In a turbomolecular pump, fixed blade rings and spacers are stacked inside the casing around the rotor. Three equal spacers per pump are needed, 1,200 a year. Heights are from the top of the blade ring that the spacer stands on.

- Blade ring below: two loose halves, 0.61 mm thick, 196.7 mm across. They lie on a step 196.92 mm across and at least 3 mm high, and must be held together and centred.
- Blade ring above: the same kind, seated at 10.39 mm.
- Next spacer: its skirt, 197 mm inside, reaches 2.5 mm below that seat.
- Rotor blades: 190 mm across, 36,000 rpm.
- Casing bore: 202 mm.
- A spring presses the stack with 620 N.
- If the rotor bursts, spacers and casing together must hold the pieces.
- High vacuum, baked at 120 °C.

One ring has to set the blade spacing, centre two loose halves and help stop a burst rotor. I turn it from 6061-T6 tube of 203.2 x 190.5 mm, which is close to the finished size.

The bore is 192 mm, 1 mm clear of the blade tips. The outside is 201.6 mm, so the ring slides into the casing with 0.2 mm to spare all round. That gives the burst barrier 4.8 mm of wall, but not all the way up: where two rings nest, it is 2.3 mm round 2.46 mm, and in the 0.5 mm gap under the next skirt, opposite the rotor blades, only 2.46 mm. The barrier is still to be proved by test.

A skirt 197 mm inside hangs 3.11 mm down. It closes round both halves and overlaps the step below by 2.5 mm, with 0.04 mm of radial play, so each ring centres the next. On top is the matching step, 196.92 mm across and 3 mm high. The skirt ends at least 0.5 mm short of the shoulder beneath, so the spring's force goes through the blade rims: 620 N on the top face, about 1,136 mm² between its broken corners, is 0.55 MPa.

The part in FreeCAD (millimetres):

```python
"""Short spacer."""

import FreeCAD as App
import Part
from FreeCAD import Vector

EDGE = 0.3  # broken corners of turned pieces
FIT = 0.04
HEIGHT = 320
INLET_T = 16
THROAT_D = 192
INLET_Z = HEIGHT - INLET_T
SHOULDER_Z = INLET_Z + 3
WAVE_BORE = 195.4
WAVE_ROOM = 2
STACK_PLAY = 0.5
BLADE_GAP = 1
FIRST_ROW_Z = 180
ROTOR_ROWS = [  # height, root radius, blades, angle, thickness
    (5, 76, 36, 20, 1), (5, 68, 36, 20, 1), (5, 68, 36, 20, 1), (5, 68, 36, 20, 1),
    (7, 66, 30, 28, 1.2), (10, 60, 22, 30, 1.2), (12, 52, 16, 35, 1.2), (18, 42, 12, 38, 1.6)]
PRESSED_ROW = (4, 64, 34, 20, 0.61)  # height, radius of the rotor's hub, blades, their angle, thickness
LOW_ROW, MIDDLE_ROW, HIGH_ROW = (7, 58, 30, 4), (9, 50, 22, 6), (11, 39, 20, 7)  # height, hub, blades, degrees between them
STATOR_ROWS = [PRESSED_ROW] * 4 + [LOW_ROW, MIDDLE_ROW, HIGH_ROW]
SPACER_D, STEP_D, STEP_H, STEP_LAP = 201.6, 197, 3, 2.5
ROW_Z = [FIRST_ROW_Z + sum(r[0] + s[0] + 2 * BLADE_GAP for r, s in zip(ROTOR_ROWS[:i], STATOR_ROWS)) for i in range(len(ROTOR_ROWS))]
STATOR_Z = [z + row[0] + BLADE_GAP for z, row in zip(ROW_Z, ROTOR_ROWS[:-1])]
SPACER_Z = [z + (row[4] if row is PRESSED_ROW else row[0]) for z, row in zip(STATOR_Z, STATOR_ROWS)]


def section(points, origin=0, edge=EDGE, seam=None):
    """Half section (radius, height) of a turned piece, anticlockwise, with its outer corners broken, except at the height of a seam."""
    out = []
    for a, b, c in zip(points[-1:] + points, points, points[1:] + points[:1]):
        back, on = Vector(*a) - Vector(*b), Vector(*c) - Vector(*b)
        outer = b[0] > 0 and b[1] != seam and on.cross(back).z > 0 and abs(on.dot(back)) < 1e-6 and min(on.Length, back.Length) > 3 * edge
        out += [Vector(*b) + way * (edge / way.Length) for way in (back, on)] if outer and edge else [Vector(*b)]
    return [(round(p.x, 4), round(p.y - origin, 4)) for p in out]


def spacer_section(i):
    """It stands on stator i; its skirt centres that stator's halves and nests on the step below. The topmost step seats the wave spring."""
    height = (STATOR_Z + [SHOULDER_Z - STACK_PLAY])[i + 1] - SPACER_Z[i]
    skirt = STATOR_Z[i] - STEP_LAP - SPACER_Z[i]
    r, step = (STEP_D / 2 - FIT, STEP_H) if i + 1 < len(STATOR_Z) else (WAVE_BORE / 2 - 0.2, WAVE_ROOM - STACK_PLAY)
    return section([
        (STEP_D / 2, skirt), (SPACER_D / 2, skirt), (SPACER_D / 2, height - step), (r, height - step),
        (r, height), (THROAT_D / 2, height), (THROAT_D / 2, 0), (STEP_D / 2, 0)])


points = [Vector(r, 0, z) for r, z in spacer_section(0)]
profile = Part.Face(Part.makePolygon(points + points[:1]))
piece = profile.revolve(Vector(0, 0, 0), Vector(0, 0, 1), 360)

result = piece
Part.show(result)
```
